Two of these wheel bodies go on each toy car, 40,000 a year, between a driven axle and a soft tyre. Taking the rim's inner edge as zero and measuring outward, the axle has a round shoulder 6.2 mm across at 5.5 mm and from there a cross, 4.8 mm across with 1.8 mm arms, that ends at 21 mm; the tyre is 21 mm wide, sits on a diameter of 40.2 mm, and has an inward bead that needs a groove of 38.4 mm diameter from 8.3 to 14.5 mm. The wheel carries up to 34 N and 0.06 N m, and a parent pulls it off and pushes it on by hand, many times.

Repeated hand fitting rules the hub. If all four arms were gripped along the whole hole, the plastic would be crushed and soon loose. So a land about 4 mm long near the front grips two opposite arms by 0.1 mm, and the hub springs; the rest guides with 0.06 mm of play, which the draft opens to 0.15 mm at the back. The hub is 10.3 mm long and bears on the axle's shoulder.

I mould it in ABS. The groove is an undercut all round, so two slides form the outside. The barrel is only 1.1 mm thick, and a groove 0.9 deep would nearly cut through it. Under the groove it is therefore drawn in to a ring of 17.9 mm radius, which leaves at least 1.1 mm.

Five spokes tie ring to hub. Each is 8.3 mm deep and hollowed from the front into a trough with 1 mm sides and a 1.2 mm floor, so most of its length is thin and won't sink. Its root, inside 7.8 mm radius, is solid and about 3.7 mm thick. The mould must therefore be gated at the hub, to keep that part packed, and a faint sink may still show there in front. The hub's face is dished 1.5 mm round the axle.

The model, in FreeCAD:

```python
"""Rear rim."""

import FreeCAD as App
import Part
from FreeCAD import Vector
from math import cos, radians, sin, sqrt, tan

PLAY = 0.1
CROSS_D, CROSS_ARM, CROSS_LAND = 4.8, 1.8, 5
THIN = 1.2
RIB = 1
DRAFT = 0.5
LEAD = 0.3
GRIP, SLIP = 0.1, 0.06  # a press fit: tight across the faces that grip, clear between them
REAR_RIM_R = 20.1
REAR_RIM_W = 21.5
REAR_FACE, REAR_RING_R, REAR_RING_BACK = 15.8, 17.9, 7
REAR_HUB_R, REAR_HUB_BACK, REAR_BOSS_R, REAR_BOSS_BACK = 5, 8.5, 3.7, 5.5
DISH_R, DISH_DEEP = (1, 4.2), 1.5  # the hub's face is dished round the axle
REAR_SPOKE_ANGLE, REAR_SPOKE_DEEP, TROUGH_FROM = 27, 8.3, 7.7
REAR_WELL = (19.2, 8.3, 14.5)  # radius, from, to: the tyre's bead sits here
SPOKES = 5
REAR_CROSS_TURN = 0
ORIGIN, AXIS = Vector(0, 0, 0), Vector(0, 0, 1)


def slope(angle):
    return tan(radians(angle))


def polar(shape, count):
    """Copies of a shape, spread evenly round the axle."""
    return [shape.rotated(ORIGIN, AXIS, 360 / count * i) for i in range(count)]


def drafted(radius, top, back, draft=2 * DRAFT):
    """A round body of the given radius at its top, drawn in towards its back."""
    return Part.makeCone(radius - (top - back) * slope(draft), radius, top - back, Vector(0, 0, back))


def grip_ribs(d, width, count, z, height):
    """Ribs along a bore, which grip a pin of diameter d"""
    rib = Part.makeBox(RIB, width, height, Vector(d / 2 - RIB / 2, -width / 2, z))
    rib = rib.cut(Part.makeCylinder((d - GRIP) / 2, height, Vector(0, 0, z)))
    return polar(rib, count)


def cross(arm, across, z, corner=0.2):
    """Section of the brick system's cross axle, or of its hole."""
    half, r = arm / 2, across / 2
    tip = sqrt(r ** 2 - half ** 2)
    inner = half + corner
    middle = inner - corner / sqrt(2)
    points = [(tip, -half), (r, 0), (tip, half), (inner, half), (middle, middle), (half, inner), (half, tip)]
    edges = []
    for c, s in ((1, 0), (0, 1), (-1, 0), (0, -1)):
        p = [Vector(c * x - s * y, s * x + c * y, z) for x, y in points]
        edges += [
            Part.Arc(p[0], p[1], p[2]).toShape(),
            Part.LineSegment(p[2], p[3]).toShape(),
            Part.Arc(p[3], p[4], p[5]).toShape(),
            Part.LineSegment(p[5], p[6]).toShape(),
        ]
    return Part.Wire(edges)


def barrel(radius, width, well, ring_r, step_top, ring_top, ring_back):
    """Half section of a rim: a thin barrel, drawn in to a ring under the tyre's bead."""
    well_r, well_from, well_to = well
    bore, lean = radius - 1.1, slope(2 * DRAFT)
    points = [(radius, 0), (radius, well_from - LEAD), (well_r, well_from), (well_r, well_to), (radius, well_to + LEAD), (radius, width),
              (bore, width), (bore - (width - step_top) * 2 * lean, step_top), (ring_r, ring_top), (ring_r + (ring_top - ring_back) * lean, ring_back),
              (bore - ring_back * lean, ring_back), (bore, 0), (radius, 0)]
    return Part.Face(Part.makePolygon([Vector(x, 0, z) for x, z in points]))


def spoke_section(r, width, top, deep, corner):
    """A spoke across its length at radius r: flat in front, drafted, round at the back."""
    back = width / 2 - deep * slope(2 * DRAFT)
    bottom = top - deep
    radius = corner * back
    lean = radians(2 * DRAFT)
    half_turn = radians(90 - 2 * DRAFT) / 2
    trim = radius * tan(half_turn)
    flat = back - trim
    mid_y, mid_z = flat + radius * sin(half_turn), bottom + radius * (1 - cos(half_turn))
    side_y, side_z = back + trim * sin(lean), bottom + trim * cos(lean)

    def at(y, z):
        return Vector(r, y, z)

    return Part.Wire([
        Part.LineSegment(at(-flat, bottom), at(flat, bottom)).toShape(),
        Part.Arc(at(flat, bottom), at(mid_y, mid_z), at(side_y, side_z)).toShape(),
        Part.LineSegment(at(side_y, side_z), at(width / 2, top)).toShape(),
        Part.LineSegment(at(width / 2, top), at(-width / 2, top)).toShape(),
        Part.LineSegment(at(-width / 2, top), at(-side_y, side_z)).toShape(),
        Part.Arc(at(-side_y, side_z), at(-mid_y, mid_z), at(-flat, bottom)).toShape(),
    ])


def rear_spoke_width(r):
    return 2 * r * slope(REAR_SPOKE_ANGLE / 2) + RIB


def rear_troughs():
    """The hollows that part each rear spoke into a pair of ribs."""
    trough = Part.makeLoft([spoke_section(r, rear_spoke_width(r) - 2 * RIB, REAR_FACE, REAR_SPOKE_DEEP - THIN, 0.75) for r in (TROUGH_FROM, REAR_RING_R + 1)], True, True)
    back = REAR_FACE - REAR_SPOKE_DEEP
    ring = drafted(REAR_RING_R, REAR_FACE, back).cut(drafted(TROUGH_FROM + PLAY, REAR_FACE, back, -2 * DRAFT))
    return polar(trough.common(ring), SPOKES)


def rear_dish():
    return Part.makeCone(*DISH_R, DISH_DEEP, Vector(0, 0, REAR_FACE - DISH_DEEP))


def cross_hole(back, top, turn):
    """A wheel's cross hole. A land at the front grips two opposite arms over their whole width, so that the hub springs and isn't crushed; the rest guides"""
    arm, across = CROSS_ARM + SLIP, CROSS_D + SLIP
    land_z = top - CROSS_LAND
    spread = (land_z - back) * slope(DRAFT)
    guide = Part.makeLoft([cross(arm + 2 * spread, across + 2 * spread, back, 0.2 - spread), cross(arm, across, land_z)], True, True)
    land = Part.Face(cross(arm, across, land_z)).extrude(Vector(0, 0, CROSS_LAND))
    land = land.cut(grip_ribs(CROSS_D, arm, 2, land_z, CROSS_LAND))
    lead_in = Part.makeCone(1.7, 1.1, 0.6, Vector(0, 0, back))
    return guide.fuse([land, lead_in]).rotated(ORIGIN, AXIS, turn)


spoke = Part.makeLoft([spoke_section(r, rear_spoke_width(r), REAR_FACE, REAR_SPOKE_DEEP, 0.8) for r in (REAR_HUB_R - 2, REAR_RING_R + 1)], True, True)
spoke = spoke.common(Part.makeCylinder(REAR_RING_R + 0.6, REAR_RIM_W))

rim = barrel(REAR_RIM_R, REAR_RIM_W, REAR_WELL, REAR_RING_R, REAR_FACE, REAR_FACE, REAR_RING_BACK).revolve(ORIGIN, AXIS, 360)
rim = rim.makeFillet(0.35, [e for e in rim.Edges if e.BoundBox.ZMin > REAR_RIM_W - 0.01])
hub = drafted(REAR_HUB_R, REAR_FACE, REAR_HUB_BACK)
boss = drafted(REAR_BOSS_R, REAR_HUB_BACK, REAR_BOSS_BACK)
rim = rim.fuse([hub, boss] + polar(spoke, SPOKES)).removeSplitter()
rim = rim.cut(rear_troughs())
rim = rim.cut(rear_dish())
rim = rim.cut(cross_hole(REAR_BOSS_BACK, REAR_FACE, REAR_CROSS_TURN))

result = rim.removeSplitter()
Part.show(result)
```
